Ahead of the hatch on a robotic mower, a fixed panel has to shelter a satellite receiver and still let it see the sky. With x forward from the drive axle and z up, the receiver is a 50 mm puck at x 285 whose top is at z 244. The opening in the shell narrows from ±62.8 at x 215 to ±51.8 at x 326, then turns in corners of 25 mm radius and ends at x 351; the surface to continue runs through z 276, 263 and 253 at x 213, 280 and 320, falling to the sides. The hatch's front edge swings down on a 27 mm radius about x 188, z 264. Supports for 3.5 mm screws, driven from below, end at (240, ±42, 252) and (318, ±32, 236). Sun and rain all season; 20,000 a year.

Radio has to pass, so the panel is plastic with no metal above the puck. ASA keeps its colour in the sun, and moulding gives the double-curved surface directly.

It is a hollow cap with a 2.8 mm wall. That leaves about 15 mm of air over the middle of the receiver, and about 10 mm near its front edge. The edges turn down into the opening with a gap of about 1.3 mm all round and a 3.5 mm radius on top, so small differences in height do not catch the eye.

The rear edge is cut to a cylinder of 27.6 mm radius about the hatch's hinge. The hatch's edge therefore turns past it with at least 0.6 mm to spare. Four bosses of 6.8 mm hang down to the supports and take the screws from below, which leaves the outside free of holes.

The model, in CadQuery:

```python
"""Top cover."""

import math
import cadquery as cq

HINGE_X = 188
HINGE_Z = 264
HINGE_SEAM = 27
OPENING = [(-68, 79, 18), (90, 75, 500), (346, 49, 24), (351, 0, 150)]  # x, y, corner radius: the left half of the opening's nominal line; beside this cover the shell's edge lies 0.5 to 0.9 outside it
CROWN = [(-80, 286), (-30, 290), (20, 291), (80, 289), (150, 283), (213, 276), (280, 263), (320, 253), (360, 240)]  # x, z along the middle of the panels
PANEL_FOOT = [(-120, 273), (60, 273), (150, 266), (213, 262), (280, 249), (340, 235), (400, 235)]  # x, z of their lower edge
CROWN_FALL, PANEL_WALL, PANEL_GAP = 0.0014, 2.8, 0.8  # the crown falls by this times y squared
COVER_SCREWS = [(240, 42, 252), (318, 32, 236)]  # x, y and the height of the seat
DRAFT = 1


def both(spots):
    """Each place and its mirror image on the right."""
    return [(x, side * y, *rest) for x, y, *rest in spots for side in (1, -1)]


def plan(half, grow=0):
    """The corner arcs (start, middle, end) of a symmetric convex outline, counterclockwise, grown all round."""
    corners = [*((x, -y, r) for x, y, r in half), *((x, y, r) for x, y, r in half[::-1] if y)]
    points, arcs = [cq.Vector(x, y) for x, y, _ in corners], []
    for a, b, c, (*_, radius) in zip([points[-1], *points], points, [*points[1:], points[0]], corners):
        u, v = (b - a).normalized(), (c - b).normalized()
        m, n = cq.Vector(u.y, -u.x), cq.Vector(v.y, -v.x)
        b = b + (m + n) * (grow / (1 + m.dot(n)))
        radius += grow
        back = radius * math.tan(u.getAngle(v) / 2)
        middle = b + (v - u).normalized() * (math.hypot(radius, back) - radius)
        arcs.append((b - u * back, middle, b + v * back))
    return arcs


def prism(arcs, z0, z1, draft=DRAFT):
    """The outline at z0, drawn up to z1; it narrows on the way by the draft."""
    first = arcs[0][2]
    profile = cq.Workplane("XY", origin=(0, 0, z0)).moveTo(first.x, first.y)
    for start, middle, end in [*arcs[1:], arcs[0]]:
        profile = profile.lineTo(start.x, start.y).threePointArc(middle, end)
    return profile.close().extrude(z1 - z0, taper=draft)


def turned(*points):
    """A solid about z from its half section (radius, z)."""
    return cq.Workplane("XZ").polyline(points).close().revolve(360, (0, 0, 0), (0, 1, 0))


def pin(d, z0, z1, draft=0):
    """Diameter d at z1; it grows toward z0 by the draft."""
    return turned((0, z0), (d / 2 + abs(z1 - z0) * math.tan(math.radians(draft)), z0), (d / 2, z1), (0, z1))


def pilot(screw, mouth, floor):
    """The cored hole of a thread-forming screw, with its lead-in."""
    r, way = 0.39 * screw, math.copysign(1, floor - mouth)
    return turned((0, mouth), (r + 0.5, mouth), (r, mouth + way * 0.7), (r - 0.01 * abs(floor - mouth), floor), (0, floor))


def under(line, reach=400):
    """All that lies under a line of (x, z) points, right across."""
    points = [*line, (line[-1][0], -100), (line[0][0], -100)]
    return cq.Workplane("XZ").polyline(points).close().extrude(reach, both=True)


def crown(sink=0):
    """All that lies under the curved top of the hatch, or so far below it."""
    spine = cq.Edge.makeSpline([cq.Vector(x, 0, z - sink) for x, z in CROWN])
    start, fall = spine.positionAt(0), CROWN_FALL * 100**2
    arch = (
        cq.Workplane("YZ", origin=start.toTuple())
        .moveTo(-100, -fall)
        .bezier([(0, fall), (100, -fall)], includeCurrent=True)
        .lineTo(100, -fall - 120)
        .lineTo(-100, -fall - 120)
        .close()
        .val()
    )
    sections = [arch.moved(cq.Location(spine.positionAt(k / 11) - start)) for k in range(12)]
    return cq.Workplane(obj=cq.Solid.makeLoft(sections))


def panel_room(wall):
    return prism(plan(OPENING, -PANEL_GAP + 0.7 - wall), 220, 300).intersect(crown(wall))


def panel():
    """Stop button, hatch and top cover as one hollow cap with a rounded edge."""
    outer = prism(plan(OPENING, -PANEL_GAP + 0.6), 225, 300).intersect(crown())
    outer = outer.faces(">Z").edges().fillet(3.5)
    room = panel_room(PANEL_WALL).faces(">Z").edges().fillet(PANEL_WALL / 2)
    return outer.cut(room).cut(under(PANEL_FOOT))


def hatch_swing():
    """The room in which the hatch's front edge turns down."""
    return cq.Workplane("ZX", origin=(HINGE_X, 0, HINGE_Z)).circle(HINGE_SEAM + 0.6).extrude(110, both=True)


front = cq.Workplane("XY", origin=(HINGE_X + 14, -100, 200)).box(400 - HINGE_X - 14, 200, 120, centered=False)
cover = panel().intersect(front).cut(hatch_swing())

boss_top = crown(PANEL_WALL / 2)
for x, y, z in both(COVER_SCREWS):
    boss = pin(6.8, 285, z, 0.6).cut(pilot(3.5, z, 286)).translate((x, y, 0))
    cover = cover.union(boss.intersect(boss_top))

result = cover
```
